Inside a robot joint, this shaft links motor, brake and gear.
- Datum: the drive's mounting plane; the output side is positive. All positions are along the axis, in mm.
- Ball bearings, bore 40: 1 to 8 and −55 to −48.
- Magnet rotor, bore 43, bonded: −41 to −7.
- Gear's wave generator, bore 37, pressed: 37 to 50.
- Brake hub, bore 37, pressed: −76.5 to −67.5.
- Encoder ring, bore 35: −81.5 to −76.5.
- Lip seals run on 40 at 10 to 15 and on 35 at 51 to 58.
- A 24 mm cable tube passes through the middle and turns at another speed, without touching.
- 5 N m peak, 2,420 rpm.
- 240 a year.

Torque is no problem: 5 N m in a 37/26 mm tube is under 1 MPa. The seats and the seal tracks decide. The larger lip runs at π × 0.04 × 2,420/60 = 5 m/s, the smaller at 4.4. Above 4 m/s a lip wants a track of 55 HRC, and 42CrMo4 bar has only about 30. So the shaft is turned from 42CrMo4 bar, induction-hardened to at least 55 HRC on both seal tracks, and then ground.

The bore is 26, which leaves 1 mm round the cable tube and still 4.5 mm of wall at the thinnest ends, chamfers apart.

From a 47 mm collar beside the rotor, the diameters step down both ways: 43, 40, 37, 35. Every part then slides on from its own end; only the front bearing is pushed along a seal's track. The collar stops the rotor, and the 43 mm steps stop both bearings.

The press seats are 37.04 and the bearing seats 40.01. The rotor's seat is 0.04 under its bore, for the adhesive. Overall length is 139.5 mm.

The front end has a longer chamfer than the rest. Its seal comes on blind with the gear's output flange, open side first, and a 0.5 mm chamfer would take only 1 mm off the diameter where such a lip needs 3. So the chamfer is 1.5 mm deep and 2.6 mm long, down to 32; that leaves 3 mm of wall at the tip. It begins at 55.4, and the lip runs about 2 mm behind that, on the full track.

The model, in OpenSCAD:

```openscad
// Rotor shaft 32.

$fn = 96;

CENTRING = 0.02;  // comes off the diameter of the two ends, which take the encoder ring and the front lip seal
GLUE = 0.04;  // bond line on a diameter
PRESS = 0.04;  // added to the diameter of the press seats
BEARING_GRIP = 0.01;  // k5 on shafts, N7 in bores
LEAD = 0.5;  // lead-in chamfer
SEAL_LEAD = [1.5, 2.6];  // depth and length of the front end's chamfer, which spreads the lip of a seal that comes on blind
SHIELD_T = 7;
SHIELD_SPIGOT = 2;
ENCODER_WIDTH = 5;

flange = 8.5;
hat = 3.6;
race_width = 24.4;
spline_width = 14;
stack = 34;
winding = 6;
bearing_d = 40;
nose_d = 35;
nose_depth = 7;
hub_d = 37;
shaft_bore = 26;
brake_length = 19;

// Levels run along the axis from the seat in the housing, + toward the output.
z_hat = flange + hat;
z_race = z_hat + race_width;
z_spline = z_race + spline_width;
z_stack = -1 - winding;
z_rear = z_stack - stack - winding - 3;
z_shield = z_rear - SHIELD_T;
z_hub = z_shield - brake_length - 0.5;
z_pocket = z_spline + nose_depth + 0.6;

module rotor_shaft_profile() {
    bore = shaft_bore / 2;
    seat = (bearing_d + BEARING_GRIP) / 2;
    rotor = (bearing_d + 3 - GLUE) / 2;
    hub = (hub_d + PRESS) / 2;
    nose = (nose_d - CENTRING) / 2;
    tail = z_hub - ENCODER_WIDTH;
    tip = z_pocket - 0.1;
    shoulder = z_rear + SHIELD_SPIGOT;

    polygon([
        [bore, tail],
        [nose - LEAD, tail], [nose, tail + LEAD],
        [nose, z_hub],
        [hub, z_hub],
        [hub, z_hub + 9],
        [seat - LEAD, z_hub + 9], [seat, z_hub + 9 + LEAD],
        [seat, shoulder],
        [rotor - LEAD, shoulder], [rotor, shoulder + LEAD],
        [rotor, z_stack],
        [rotor + 2, z_stack],
        [rotor + 2, z_stack + 3],
        [seat + 1.5, z_stack + 3],
        [seat + 1.5, 1],
        [seat, 1],
        [seat, z_race + 0.5 - LEAD], [seat - LEAD, z_race + 0.5],
        [hub, z_race + 0.5],
        [hub, z_spline - LEAD], [hub - LEAD, z_spline],
        [nose, z_spline],
        [nose, tip - SEAL_LEAD[1]],
        [nose - SEAL_LEAD[0], tip],
        [bore, tip]
    ]);
}

rotate_extrude()
    rotor_shaft_profile();
```
